In a rack-lifting robot, this part carries the lift's gear reducer on a welded steel chassis; 400 are needed a year. Measured from the reducer's horizontal axis, the chassis floor lies 72 mm below, one cross rib's face 70 mm ahead and another's 144 mm behind, both ribs 50 mm high, and the lowered lifting frame comes down to 80 mm above. The reducer has a 100 mm pilot, a 135 mm flange and six M8 threads on a 117 mm circle; its crank works on the other side of this part, takes 245 N m and pushes mainly lengthwise with 7.9 kN in a plane 30 mm from the face, and a sheet guard over the crank needs two M5 threads on top.

The part must pass a lengthwise thrust into the chassis and keep the reducer square. I cut it from 12 mm S355 plate, which welds straight to floor and ribs.

The plate is 140 mm wide. That covers the 135 mm flange, leaves 7 mm outside the bolt holes and just reaches the front rib. A 36 mm high keel runs back to the rear rib, with a 20 mm radius where it leaves the plate. The thrust acts 36 mm from the plate's middle, so it also twists the seat: 7.9 kN x 36 mm = 284 N m. Over the 214 mm between the ribs that is only 1.3 kN at each.

A 40 mm tenon locates the foot in the floor. The reducer's flange ends only 72 - 67.5 = 4.5 mm above the floor, and a 6 mm fillet weld under it would hold it off the plate. On the reducer's side the floor weld therefore leaves out the 40 mm along the tenon, right below the axis, at whose ends the flange is 7.5 mm up; on the crank's side it runs through. At the front rib's top, 22 mm below the axis, the flange comes within 6.2 mm of the rib, so on the reducer's side the weld to that rib stops 10 mm below its top, where there are 10.6 mm. Welding would pull a finished pilot out of round, so the 100 mm bore is cut to size afterwards. Welding warps the reducer's face too, and that face is what keeps the reducer square, so it is skimmed in the same set-up, by 0.5 mm at most. The bolt holes are 9 mm and have play, so they can be drilled in the flat plate. The guard's two threads go 10 mm deep into the top edge.

The part in build123d (millimetres):

```python
"""Lift seat. The lift reducer's axis is z, and its foot faces -y; a keel takes the crank's thrust back, toward +x, to the rear one of the two cross ribs."""

import math
from build123d import *

CLEAR = {3: 3.4, 4: 4.5, 5: 5.5, 6: 6.6, 8: 9}
PITCH = {3: 0.5, 4: 0.7, 5: 0.8, 6: 1, 8: 1.25, 12: 1}
LEAD_IN = 0.5
BED = 33
RIB_T = 10
RIB_FRONT = -282
RIB_REAR = 222
RIB_ARCH = (96, 140)
TENON_L = 40
TENON_H = 5
SEAT_T = 12
SEAT_W = 140
KEEL_H = 36
LIFT_PILOT = 100
LIFT_BOLTS = 117
TUBE_Z = 105
CRANK_Y = -202
HOOD_SCREWS = (-50, 10)


def polar(r, angle):
    return r * math.cos(math.radians(angle)), r * math.sin(math.radians(angle))


def circle(d, count, start=0):
    return [polar(d / 2, start + 360 * k / count) for k in range(count)]


def turned(profile):
    """A solid of revolution about z through the points (radius, z)."""
    with BuildPart() as part:
        with BuildSketch(Plane.XZ):
            Polygon(*profile, align=None)
        revolve(axis=Axis.Z)
    return part.part


def blind_thread(d, depth):
    """What a tap and its drill take away below z = 0."""
    core, drilled = (d - PITCH[d]) / 2, depth + 3 * PITCH[d]
    return turned([(0, 0), (0, -drilled - core * math.tan(math.radians(20))), (core, -drilled), (core, -depth), (d / 2, -depth), (d / 2, 0)])


def fitted_bore(d, depth):
    """A reamed or bored hole from z = 0 up to depth, with a lead-in at its top."""
    return turned([(0, 0), (d / 2, 0), (d / 2, depth - LEAD_IN), (d / 2 + LEAD_IN, depth), (0, depth)])


HOOD_THREAD = 10
CROSS_RIB_Y = (RIB_FRONT + RIB_T / 2, -(RIB_ARCH[0] + RIB_T) / 2, RIB_REAR + RIB_T / 2)

drop = TUBE_Z - BED
with BuildPart() as part:
    with BuildSketch() as side:
        RectangleRounded(SEAT_W, SEAT_W, 10)
        Rectangle(SEAT_W, drop, align=(Align.CENTER, Align.MAX))
        with Locations((0, -drop)):
            Rectangle(CROSS_RIB_Y[1] - RIB_T / 2 - CRANK_Y, KEEL_H, align=Align.MIN)
        fillet(side.vertices().sort_by_distance((SEAT_W / 2, KEEL_H - drop, 0))[0], 20)
        with Locations((0, -drop)):
            Rectangle(TENON_L, 2 * TENON_H)
    extrude(amount=SEAT_T)
    add(fitted_bore(LIFT_PILOT, SEAT_T), mode=Mode.SUBTRACT)
    with Locations(*circle(LIFT_BOLTS, 6)):
        Hole(CLEAR[8] / 2)
    with Locations(*[Pos(y, SEAT_W / 2, SEAT_T / 2) * Rot(-90, 0, 0) for y in HOOD_SCREWS]):
        add(blind_thread(5, HOOD_THREAD), mode=Mode.SUBTRACT)

result = part.part
```
